When a timer's alarm goes off, a sprung arbor turns this wheel and the wheel drives the striking pinion. When the user winds the timer, the arbor turns back clockwise and the wheel must stay where it is.

Datum: the arbor's axis, z = 0 at the wheel's underside; a fixed wall ends 0.1 mm below. The acetal arbor is 9.0 mm in diameter here. From z = 1.15 to 2.55 it widens into a plate of radius 11.1 with a springy pawl. The pawl's tip rests at radius 12.45, pushes anticlockwise, and can bend inwards by 0.6 mm many thousands of times.

The pinion is acetal, with 7 leaves, module 0.6 and a 20-degree pressure angle, shifted outwards by half a module. Its axis is 17.1 mm away and it spans the wheel's full height. Other arbors stand at radius 15.9. The torque is at most 5 N mm. The winding lost between clicks should not exceed 12 degrees. Quantity: 200,000 a year.

Both mating parts are acetal, so this wheel is moulded in nylon: unlike plastics wear less on each other.

The pawl works inside the wheel, so the ratchet takes no height of its own. A web 1 mm thick turns on the arbor in a 9.16 mm bore. In front of it the wheel is hollow, and the inside of the rim carries the saw teeth. Thirty teeth give the 12 degrees allowed. They run from radius 12.5 to 11.9, a depth of 0.6 mm, which is what the pawl can bend. Each has a radial face that takes the anticlockwise push and a long slope for the way back.

The centre distance of 17.1 mm with 7 leaves at module 0.6 calls for 50 teeth. They are shifted inwards by half a module to match the pinion. The tips end at radius 15.39, 0.5 mm inside the other arbors, and 1.45 mm of rim remains between ratchet and gear.

The model, in CadQuery:

```python
"""Alarm wheel."""

import math
import cadquery as cq

SETTING = 150
END_PLAY = 0.15
PLAY = 0.08
SNUG = 0.05
SHIFT, PRESSURE = 0.5, 20
WHEEL_FORM = (1.15, 1.25, 0.2)  # addendum, dedendum and backlash, in modules
STAR_LEAVES = 7
STRIKE_REST = 11.5
CORE_R = 4.5
ALARM_MODULE, ALARM_TEETH, STRIKE_ANGLE = 0.6, 50, 300
RATCHET_TEETH, RATCHET_R, RATCHET_DEPTH, WEB = 30, 12.5, 0.6, 1
PAWL_X = 10.4
PAWL_H = 1.4


def polar(radius, angle):
    return radius * math.cos(math.radians(angle)), radius * math.sin(math.radians(angle))


def meshed(turn, way, teeth, mate):
    """How far a gear of mate teeth is turned to mesh with one that is turned by turn, and lies along way from it."""
    return way + 180 + 180 / mate - (turn - way) * teeth / mate


PAWL_TIP = (PAWL_X, math.sqrt((RATCHET_R - SNUG) ** 2 - PAWL_X**2))
RING_WAY = STRIKE_ANGLE + 90
STRIKE_TURN = RING_WAY + STRIKE_REST
ALARM_TURN = meshed(STRIKE_TURN, STRIKE_ANGLE - 180, STAR_LEAVES, ALARM_TEETH)


def gear(teeth, module):
    """Involute teeth, the first on +x; wheels are shifted in."""
    shift, (addendum, dedendum, backlash) = -SHIFT, WHEEL_FORM
    pitch, pressure = module * teeth / 2, math.radians(PRESSURE)
    base, root, tip = pitch * math.cos(pressure), pitch + module * (shift - dedendum), pitch + module * (shift + addendum)
    thickness = module * (math.pi / 2 + 2 * shift * math.tan(pressure) - backlash)
    involute = lambda r: math.tan(math.acos(base / r)) - math.acos(base / r)
    flank = [(r, math.degrees(thickness / 2 / pitch + involute(pitch) - involute(r))) for r in (base, (base + tip) / 2, tip)]
    foot = flank[0][1]
    outline = cq.Workplane("XY").moveTo(*polar(root, -foot))
    for k in range(teeth):
        turn = k * 360 / teeth
        left, right = ([polar(r, turn + side * a) for r, a in flank] for side in (1, -1))
        outline = (
            outline.lineTo(*right[0])
            .threePointArc(right[1], right[2])
            .lineTo(*left[2])
            .threePointArc(left[1], left[0])
            .lineTo(*polar(root, turn + foot))
            .threePointArc(polar(root, turn + 180 / teeth), polar(root, turn + 360 / teeth - foot))
        )
    return outline.close()


first = math.degrees(math.atan2(PAWL_TIP[1], PAWL_TIP[0])) + 0.1 - SETTING - ALARM_TURN
ratchet = (
    cq.Workplane("XY")
    .workplane(offset=WEB)
    .polyline([polar(r, first + k * 360 / RATCHET_TEETH) for k in range(RATCHET_TEETH) for r in (RATCHET_R, RATCHET_R - RATCHET_DEPTH)])
    .close()
    .extrude(2)
)
bore = cq.Workplane("XY").circle(CORE_R + PLAY).extrude(WEB)

result = gear(ALARM_TEETH, ALARM_MODULE).extrude(WEB + END_PLAY + PAWL_H).cut(ratchet).cut(bore)
```
